Design the tyre for a cat toy's wheel. It also has to cover the wheel's outer face, since that is what the owner sees and the cat bites.

The hard core is finished. From the middle of the tread, outward positive, its rim is 33 mm across and runs from -2.75 to 2.75 mm, with corner radii of 1 mm inside and 1.8 mm outside. Its outer face is a dome that reaches 6.4 mm at the centre and 3.8 mm at radius 11.8, from where it drops to the rim's face at radius 12.4. Six 3 mm holes go through the 1.3 mm face at radius 9.5. On the inner side, a fixed boss of up to 18.6 mm passes into the wheel and must stay clear.

The tread must measure 38 mm, or the toy sits wrong, and the wheel may reach 8.4 mm outward. It needs grip on smooth floors, must not mark them, and should stay on at a 50 N pull. It is fitted by hand, without glue. Each toy takes two: 400,000 a year.

Fitting by hand without glue calls for a rubber that stretches, and silicone also grips smooth floors and doesn't mark them.

The seat is 0.3 mm smaller in radius than the rim, so the tyre sits tight. Behind the rim a lip closes to 27.6 mm, 2.7 mm in from the rim's edge all round. It must stretch by 33 / 27.6, about 20%, to go on, which hands can manage, and it still clears the boss by more than 4 mm. Six 2.9 mm studs fill the core's holes and stop the tyre creeping round. Whether lip and studs hold 50 N has to be tested.

The tread is 8.5 mm wide and fully rounded. The outer face is a 1.5 mm skin over the dome, with sixteen low ribs and a small cap that reaches 8.4 mm.

It is compression moulded and parted round the middle of the tread. The fine line left there is counted in the 38 mm.

CAD program (OpenSCAD, mm):

```openscad
// Tyre.

$fn = 128;

WHEEL_R = 19;
LEAD_IN = 0.3;
PLAY = 0.1;
TYRE_W = 8.5;
TYRE_BORE = 27.6;
BEAD_R = 0.2;  // fine mould line round the middle of the tread
BEAD_H = 0.1;
DOME_R = 12.8;
DOME_STEP = 5;
DOME_TOP = 7.9;
CAP_R = 2.5;  // button in the middle of the dome
CAP_TOP = 8.4;
SPOKES = 16;
SPOKE_FROM = 3.2;
SPOKE_TO = 11.6;
SPOKE_D = 1.2;
SPOKE_H = 0.3;
RIM_OUT = 16.5;
RIM_HALF = 2.75;
TYRE_SKIN = 1.5;
WEB_T = 1.3;
STRETCH = 0.3;
WEB_HOLES = 6;
WEB_HOLE_D = 3;
WEB_HOLE_AT = 9.5;
BORE_ROUND = 0.6;
DOME_ROUND = 0.3;
eps = 0.01;

DOME_BALL = (pow(DOME_R, 2) + pow(DOME_TOP - DOME_STEP, 2)) / (2 * (DOME_TOP - DOME_STEP));

// The point of the hub dome at that radius, or of a face so far under it.
function dome(r, under = 0) =
    [r, DOME_TOP - DOME_BALL + sqrt(pow(DOME_BALL - under, 2) - r * r)];

// Points along an arc, both ends included.
function arc(centre, r, from, to, steps = 8) =
    [for (i = [0:steps]) let (a = from + (to - from) * i / steps) centre + r * [cos(a), sin(a)]];

// The centre of the circle through three points.
function arc_centre(a, b, c) =
    let (u = b - a, v = c - a)
    a + [v.y * (u * u) - u.y * (v * v), u.x * (v * v) - v.x * (u * u)] / (2 * cross(u, v));

// A peg from z = 0 downward, with a lead-in.
module peg(d, height) {
    translate([0, 0, -height])
        hull() {
            cylinder(h = height, d = d - 2 * LEAD_IN, $fn = 64);
            translate([0, 0, LEAD_IN])
                cylinder(h = height - LEAD_IN, d = d, $fn = 64);
        }
}

// A round bead along an arc in the XZ plane, for ribs that run out at both ends.
module spindle(start, middle, end, d) {
    c = arc_centre(start, middle, end);
    from = atan2(end.y - c.y, end.x - c.x);
    to = atan2(start.y - c.y, start.x - c.x);
    translate([c.x, 0, c.y])
        rotate([90, 0, 0])
            rotate([0, 0, from])
                rotate_extrude(angle = to - from, $fn = 180)
                    translate([norm(start - c), 0])
                        circle(d = d, $fn = 32);
}

// Half the section of the core's outside; the tyre's seat is that, less its stretch.
module core_outline(less = 0) {
    out = RIM_OUT - less;
    polygon(concat(
        [[-eps, -RIM_HALF], [-eps, dome(0, TYRE_SKIN).y]],
        [for (i = [0:16]) dome((DOME_R - 1) * i / 16, TYRE_SKIN)],
        [[DOME_R - 0.4, RIM_HALF]],
        arc([out - 1.8, RIM_HALF - 1.8], 1.8, 90, 0, 12),
        arc([out - 1, -RIM_HALF + 1], 1, 0, -90)
    ));
}

crown = WHEEL_R - BEAD_H;
shoulder = crown - TYRE_W / 2;

module section() {
    edge = dome(DOME_R - DOME_ROUND, DOME_ROUND);
    edge_angle = atan2(edge.y - DOME_TOP + DOME_BALL, edge.x);
    cap_h = CAP_TOP - dome(CAP_R).y;
    cap_ball = (CAP_R * CAP_R + cap_h * cap_h) / (2 * cap_h);
    polygon(concat(
        arc([shoulder, 0], TYRE_W / 2, -90, 90, 36),
        [[DOME_R, TYRE_W / 2]],
        arc(edge, DOME_ROUND, 0, edge_angle),
        [for (r = [DOME_R - 0.8 : -0.8 : CAP_R + 0.1]) dome(r)],
        arc([0, CAP_TOP - cap_ball], cap_ball, acos(CAP_R / cap_ball), 90),
        [[0, 0], [TYRE_BORE / 2, 0]],
        arc([TYRE_BORE / 2 + BORE_ROUND, -TYRE_W / 2 + BORE_ROUND], BORE_ROUND, 180, 270)
    ));
    translate([WHEEL_R - BEAD_R, 0])
        circle(BEAD_R, $fn = 32);
}

module tyre() {
    rotate_extrude()
        difference() {
            section();
            core_outline(STRETCH);
        }

    for (i = [0:SPOKES - 1])
        rotate([0, 0, (i + 0.5) * 360 / SPOKES])
            spindle(
                dome(SPOKE_FROM, SPOKE_D / 2 + 0.02),
                dome((SPOKE_FROM + SPOKE_TO) / 2, SPOKE_D / 2 - SPOKE_H),
                dome(SPOKE_TO, SPOKE_D / 2 + 0.02),
                SPOKE_D
            );

    // studs in the web's holes carry the torque
    for (i = [0:WEB_HOLES - 1])
        rotate([0, 0, i * 360 / WEB_HOLES])
            translate([WEB_HOLE_AT, 0, dome(WEB_HOLE_AT, TYRE_SKIN / 2).y])
                peg(WEB_HOLE_D - PLAY, TYRE_SKIN / 2 + WEB_T);
}

tyre();
```
